- Housing under a punching cylinder. It holds the ram's bronze bush, keeps the ram from turning and carries the head plate of the stripper.
- Datum: the flat joint with the cylinder above, heights downward, on the ram's axis.
- Cylinder: four M12 threads on a 184 circle at 45 degrees to the front; screws are 150 mm long and should reach 20 mm in.
- Bush: 155 mm outside, pressed in, 150 mm long.
- Arm on the ram: 30 mm wide, 25 thick, pointing forward. Its middle travels from 32 to 112 mm.
- Head plate: seats at 150 mm, with four M10 screws on the same circle, 25 degrees either side of front and rear.
- A sheet cover limits the outside to 251 mm.
- Stripping pushes the head plate up with 70 kN.
- The bush needs grease from the rear. 300 a year.

Bush, joint and ram must share one axis, so the housing is turned, from hollow C45 bar. The bore is 155 mm and the height 150. The outside tapers from 248 mm at the top to 214 at the bottom; a straight 30 mm collar at the top gives the chuck a grip.

A slot in the front wall, 30.2 mm wide, guides the arm with about 0.2 mm of play. Its floor lies 11.5 mm below the arm's lowest position, and the 10.5 mm corner radii end just short of it, so a normal cutter can mill the slot.

The M12 holes are counterbored 20 mm from below, which lets 150 mm screws reach 20 mm into the cylinder. Four M10 threads, 26 mm deep, take the head plate. Stripping only presses the lower face, at under 10 N/mm². A threaded grease hole enters at mid-height from the rear.

The model, in build123d:

```python
"""Ram guide. z runs up from the lower face, where the head plate seats; the joint with the cylinder lies at z = 150."""

import math
from build123d import *

FRONT = (0, -1, 0)
REAR = (0, 1, 0)
UP = (0, 0, 1)
CUT = Mode.SUBTRACT
METRIC = {4: (0.7, 4.5, 7, 3, 8), 5: (0.8, 5.5, 8.5, 4, 10), 6: (1, 6.6, 10, 5, 11), 8: (1.25, 9, 13, 6, 15), 10: (1.5, 11, 16, 8, 18),
          12: (1.75, 13.5, 18, 10, 20), 16: (2, 17.5, 24, 14, 26), 20: (2.5, 22, 30, 17, 33)}
NIPPLE_D = 8
NIPPLE_DEEP = 10
GREASE_WAY = 5
PUNCH_OD = 300
GUIDE_Z = (1172, 1322)
RAM_BUSH_D = 155
GUIDE_CIRCLE = 184
RAM_GUIDE_D = (214, 248)
RAM_NIPPLE = (0, 115, 75)  # on the guide's rear
GUIDE_SCREW_ANGLES, HEAD_SCREW_ANGLES, GUIDE_SUNK = (45, 135, 225, 315), (65, 115, 245, 295), 20
KEY_ARM_W = 30


def facing(at, z, x=None):
    """A place whose z axis points along z."""
    return Location(Plane(origin=at, z_dir=z, x_dir=x))


def polar(radius, angle, centre=(0, 0)):
    return centre[0] + radius * math.cos(math.radians(angle)), centre[1] + radius * math.sin(math.radians(angle))


def at_z(points, z):
    return [(x, y, z) for x, y in points]


def bolt_circle(diameter, angles, centre=(0, 0)):
    return [polar(diameter / 2, a, centre) for a in angles]


def oblong(u0, u1, v0, v1, radius=0):
    return [(u0, v0, radius), (u1, v0, radius), (u1, v1, radius), (u0, v1, radius)]


def outline(plane, corners):
    """A sketch from corners (u, v) or (u, v, radius)."""
    with BuildSketch(plane) as sketch:
        with BuildLine():
            Polyline(*[c[:2] for c in corners], close=True)
        make_face()
        for u, v, *radius in corners:
            if radius and radius[0]:
                fillet(sketch.vertices().sort_by_distance((u, v, 0))[0], radius[0])
    return sketch.sketch


def along_y(corners, y0, y1, mode=Mode.ADD):
    """Extrudes an outline in x and z."""
    extrude(outline(Plane.XZ.offset(-y0), corners), y1 - y0, dir=REAR, mode=mode)


def boss(points, along, diameter, length, mode=Mode.ADD):
    with Locations(*[facing(p, along) for p in points]):
        Cylinder(diameter / 2, length, align=(Align.CENTER, Align.CENTER, Align.MIN), mode=mode)


def drill(points, along, diameter, depth):
    boss(points, along, diameter, depth, CUT)


def clear(points, along, thread, depth, sunk=0):
    """Clearance holes for a screw, counterbored if its head is sunk."""
    drill(points, along, METRIC[thread][1], depth)
    if sunk:
        drill(points, along, METRIC[thread][4], sunk)


def turned(profile, mode=Mode.ADD):
    """Revolves a profile of (diameter, z) about z."""
    revolve(outline(Plane.XZ, [(d / 2, *rest) for d, *rest in profile]), Axis.Z, mode=mode)


GUIDE_H, GUIDE_COLLAR = GUIDE_Z[1] - GUIDE_Z[0], 30  # the chuck holds the straight collar
KEY_SLOT, BUSH_WINDOW = (oblong(-KEY_ARM_W / 2 - play, KEY_ARM_W / 2 + play, 14, GUIDE_H + over, radius) for play, over, radius in ((0.1, 12, 10.5), (1, -10, 6)))

with BuildPart() as guide:
    turned([(RAM_BUSH_D, 0), (RAM_GUIDE_D[0], 0), (RAM_GUIDE_D[1], GUIDE_H - GUIDE_COLLAR), (RAM_GUIDE_D[1], GUIDE_H), (RAM_BUSH_D, GUIDE_H)])
    along_y(KEY_SLOT, -PUNCH_OD / 2, 0, CUT)  # the key arm runs here
    clear(at_z(bolt_circle(GUIDE_CIRCLE, GUIDE_SCREW_ANGLES), 0), UP, 12, GUIDE_H, sunk=GUIDE_SUNK)
    drill(at_z(bolt_circle(GUIDE_CIRCLE, HEAD_SCREW_ANGLES), 0), UP, 10, 26)
    drill([RAM_NIPPLE], REAR, 2 * NIPPLE_D, 5)
    drill([RAM_NIPPLE], FRONT, NIPPLE_D, NIPPLE_DEEP)
    drill([RAM_NIPPLE], FRONT, GREASE_WAY, RAM_NIPPLE[1])

result = guide.part
```
